We hoist this 35 kg robot by its shoulders, with every cover on. The part in question closes the top of the torso frame, carries the neck and takes the hoist's two M8 eye bolts. Build 100 a year.

Datum: the middle of its underside, x left, y back, z up. It rests on two upright side plates, 6 mm thick, centred on x = ±59, with M3 threads in their upper edges at y = -27 and 25. The neck stands on z = 5. Its foot is 54 mm across, with four M3 on a 46 mm circle at 45 degrees to the axes, and cables come up through its 20 mm bore. The neck's cover screws down at x = ±38, y = 0, with M2.5.

The torso's covers have slots for the eye bolts, 18 x 32 mm with rounded ends, long in y, centred on x = ±82, y = -12. The bolts must seat at z = 11, above the covers. Allow three times the weight for jerks.

Each eye bolt takes half of 35 kg, 172 N, and pulls 23 mm outside the side plate that holds the part down. That bends the plate between the sides. At the middle, where the cable hole leaves 44 mm of width, a 5 mm plate sees 3,960 / (44 x 25 / 6) = 22 MPa, or 65 with a jerk of three times the weight. So 5 mm of 7075-T6 is ample.

It is too thin for an M8 thread, though. Two pads, 16 x 30 mm, rise 6 mm from the plate, with 1 mm of room all round in the covers' slots. They bring the thread to 11 mm and the seat above the covers.

Plate and pads are milled from one block, so between the eye bolts and the side plates the only joint is the four M3 screws. The front two carry most, 122 N each, as the bolts stand nearer to them. Their heads are sunk flush over a 2 mm floor. Threads for the neck and its cover go straight through the plate.

The model, in CadQuery:

```python
"""Torso top. Its two pads stand in the slots of the shoulders, so that the robot is hoisted with its covers on.
It is drawn in its place on the upright robot, with z from the floor: the brief's datum lies at (0, 0, 1146)."""

import math
import cadquery as cq

CLEARANCE_HOLE = {2: 2.2, 2.5: 2.7, 3: 3.4, 4: 4.5, 5: 5.5}
COUNTERBORE = {2: 4.2, 2.5: 4.8, 3: 6, 4: 7.5, 5: 9}
SIDE_X = 56
SIDE_T = 6
TOP_Z = 1146
TOP_T = 5


def polar(radius, degrees):
    return radius * math.cos(math.radians(degrees)), radius * math.sin(math.radians(degrees))


def belt(plane, *wheels):
    """The outline of a belt run anticlockwise round (a, b, radius)."""
    runs = []
    for (a, b, r), (c, d, s) in zip(wheels, wheels[1:] + wheels[:1]):
        out = math.degrees(math.atan2(d - b, c - a) - math.acos((r - s) / math.hypot(c - a, d - b)))
        (u, v), (p, q) = polar(r, out), polar(s, out)
        runs.append(((a + u, b + v), (c + p, d + q), out))
    outline = plane.moveTo(*runs[-1][1])
    for (a, b, r), (_, _, before), (end, far, after) in zip(wheels, runs[-1:] + runs, runs):
        u, v = polar(r, before + (after - before) % 360 / 2)
        outline = outline.threePointArc((a + u, b + v), end).lineTo(*far)
    return outline.close()


def both_sides(plane, *wheels):
    """An outline that is symmetric about a = 0, from its right half, bottom to top."""
    return belt(plane, *wheels, *((-a, b, r) for a, b, r in reversed(wheels)))


def level(z):
    return cq.Workplane("XY", origin=(0, 0, z))


COVER_THREAD = 2.5
TOP_FACE = TOP_Z + TOP_T
NECK_CIRCLES = (46, 31)
NECK_MOUNTS = [(38, 0), (-38, 0)]
TOP_SCREWS = [(SIDE_X + SIDE_T / 2, y) for y in (-27, 25)]
HOIST_AT, HOIST_PAD, HOIST_THREAD, TOP_FLOOR = (82, -12, 1157), (16, 30), 8, 2  # for two M8 eye bolts, DIN 580, which go in from outside


def flipped(spots):
    return [*spots, *((-x, y) for x, y in spots)]


(w, d), (x, y, hoist_z) = HOIST_PAD, HOIST_AT
top = (
    both_sides(level(TOP_Z), (58, -26, 7), (x, y - (d - w) / 2, w / 2 + 1), (x, y + (d - w) / 2, w / 2 + 1), (58, 24, 7))
    .extrude(TOP_T)
    .copyWorkplane(level(TOP_FACE))
    .pushPoints(flipped([(x, y)]))
    .slot2D(d, w, 90)
    .extrude(hoist_z - TOP_FACE)
)
top = (
    top.copyWorkplane(level(hoist_z))
    .pushPoints([(0, 0)])
    .hole(20)  # cables
    .pushPoints(flipped([(x, y)]))
    .hole(HOIST_THREAD)
)
top = (
    top.copyWorkplane(level(TOP_FACE))
    .pushPoints(flipped(TOP_SCREWS))
    .cboreHole(CLEARANCE_HOLE[3], COUNTERBORE[3], TOP_T - TOP_FLOOR)
)
top = (
    top.copyWorkplane(level(TOP_FACE))
    .polarArray(NECK_CIRCLES[0] / 2, 45, 360, 4)
    .hole(3)  # M3
    .pushPoints(NECK_MOUNTS)
    .hole(COVER_THREAD)
)

result = top
```
